- The bar by which a user opens and shuts a pump head, swinging it through 180°.
- Datum: the axis of the shaft that it turns.
- Shaft: a flat 6 mm from the axis, with an M8 thread going in from there for 14 mm.
- Grip: 24 mm long, starting 87 mm from the axis, with an M6 thread 16 mm deep.
- Block around the shaft: the bar swings in a slot 15 mm wide that runs out to about 83 mm. The slot's floor lies 5 mm below the axis and must stop the bar at both ends of the swing.
- Hand force: up to 80 N at 102 mm, also against the stops.
- Wiped with water and 70% ethanol.
- 200 a year.

The slot's floor sets the diameter: a 10 mm bar touches it at 5 mm below the axis, on either side.

The weak point is the thread relief behind the shoulder, 6.4 mm across. If the shoulder lifts, it sees 80 N × 98.5 mm = 7.9 N·m, and 7,880 / (π × 6.4³ / 32) = 306 MPa. Stainless 304 yields at about 210 MPa and would bend. Aged 17-4PH yields at more than twice the load's stress, and also resists the cleaning.

- **Inner end:** 9.5 mm of M8 thread, then the relief, so that the shoulder pulls tight on the flat.
- **Outer end:** M6, with a 4.7 mm relief. There the hand is only 15 mm away, and the stress is 1,200 / (π × 4.7³ / 32) = 118 MPa.

Both ends are turned and threaded on bright bar, and the middle stays as bought.

The part in CadQuery (millimetres):

```python
"""Lever. Screws into the camshaft with M8, and into the grip with M6."""

import cadquery as cq

LEVER_D = 10
LEVER_SEAT = 6
LEVER_END = 87


def turned(*profile):
    """A solid of revolution about z, through (diameter, z)."""
    return (
        cq.Workplane("XZ")
        .polyline([(d / 2, z) for d, z in profile])
        .close()
        .revolve(360, (0, 0, 0), (0, 1, 0))
    )


a, b = LEVER_SEAT, LEVER_END

result = turned((0, a - 12), (6.4, a - 12), (8, a - 11.2), (8, a - 2.5), (6.4, a - 2.5), (6.4, a), (LEVER_D, a),
                (LEVER_D, b), (4.7, b), (4.7, b + 2), (6, b + 2), (6, b + 13.3), (4.6, b + 14), (0, b + 14))
```
